A 3 m cloth clamp swings on two hinges. This is the moving half of each, between the clamp's arm and a fixed fork.

Measured from the pivot axis, with the clamp shut and the arm level:

- The fork's cheeks are 31 mm apart. A friction washer, 40 mm across and 1 mm thick, lies against each, squeezed with 600 N.
- The fork's flat floor is 22.3 mm below.
- The pivot is a sleeve of 13.95 mm diameter.
- The arm is 45 x 45 mm. Its end face stands 37.5 mm away, with an M10 thread 18 mm deep in its middle, level with the pivot.
- The arm swings up 105° and must stop there against the fork.
- Each hinge carries up to 7 N m from the clamp's weight.

The unit is hired out, so the clamp will be thrown open. 300 a year.

Everything is set out from the pivot. The nose has a 22 mm radius, which backs the whole 40 mm washer and still clears the fork's floor by 0.3 mm. A flat on the nose ends in a corner 27.9 mm from the pivot. At 105° that corner meets the floor and stops the arm.

The width is 29 mm, which with two washers fills the 31 mm gap. A 19 mm slot through the middle leaves two 5 mm ears and a 9 mm back wall. The M10 screw's head drops into the slot and its shank passes the wall through an 11 mm hole. Against 7 N m at 22 mm, the screw sees about 0.3 kN. The washers' 600 N bends each 28.5 mm ear with 93 MPa, which 6061-T6 bears.

Aluminium 6061-T6 is milled from a block in three set-ups. The 14 mm bore is reamed through both ears in one pass, so they stay in line.

The part in CadQuery (millimetres):

```python
"""Hinge knuckle."""

import math
import cadquery as cq

CLEAR = {3: 3.4, 4: 4.5, 5: 5.5, 8: 9, 10: 11}  # ISO 273 medium

MODULE = 45
HALF = MODULE / 2
JAW_X = -HALF  # rear face of the lower jaw and of the clamp bar
TOP_ARM_L, CLAMP_ARM_L = 150, 157.5
PIVOT_X = MODULE + TOP_ARM_L - HALF
EAR, KNUCKLE_R, KNUCKLE_EAR, KNUCKLE_BACK = 7, 22, 5, 9
FRICTION_T = 1
FORK_GAP = MODULE - 2 * EAR
KNUCKLE_L, KNUCKLE_W = PIVOT_X - JAW_X - CLAMP_ARM_L, FORK_GAP - 2 * FRICTION_T
SLEEVE_D = 14
CLAMP_OPEN = 105  # past upright, so that the bar stays open


def knuckle_outline():
    """The flat behind the round nose meets the fork's floor when the clamp is open."""
    lean = math.radians(CLAMP_OPEN - 91)
    heel = (KNUCKLE_R * math.cos(lean), KNUCKLE_R * math.sin(lean))
    return (
        cq.Workplane("XZ")
        .moveTo(*heel)
        .lineTo(KNUCKLE_R * (1 - math.sin(lean)) / math.cos(lean), KNUCKLE_R)
        .lineTo(-KNUCKLE_L, KNUCKLE_R)
        .lineTo(-KNUCKLE_L, -KNUCKLE_R)
        .lineTo(0, -KNUCKLE_R)
        .threePointArc((KNUCKLE_R, 0), heel)
        .close()
    )


def knuckle_gap():
    width = KNUCKLE_W - 2 * KNUCKLE_EAR
    return (
        cq.Workplane("XY", origin=(KNUCKLE_BACK - KNUCKLE_L, 0, 0))
        .box(MODULE + KNUCKLE_L - KNUCKLE_BACK, width, 2 * MODULE, centered=(False, True, True))
    )


knuckle = (
    knuckle_outline()
    .moveTo(0, 0)
    .circle(SLEEVE_D / 2)
    .extrude(KNUCKLE_W / 2, both=True)
    .cut(knuckle_gap())
    .faces("<X")
    .workplane(origin=(-KNUCKLE_L, 0, 0))
    .hole(CLEAR[10], KNUCKLE_BACK)
)

result = knuckle
```
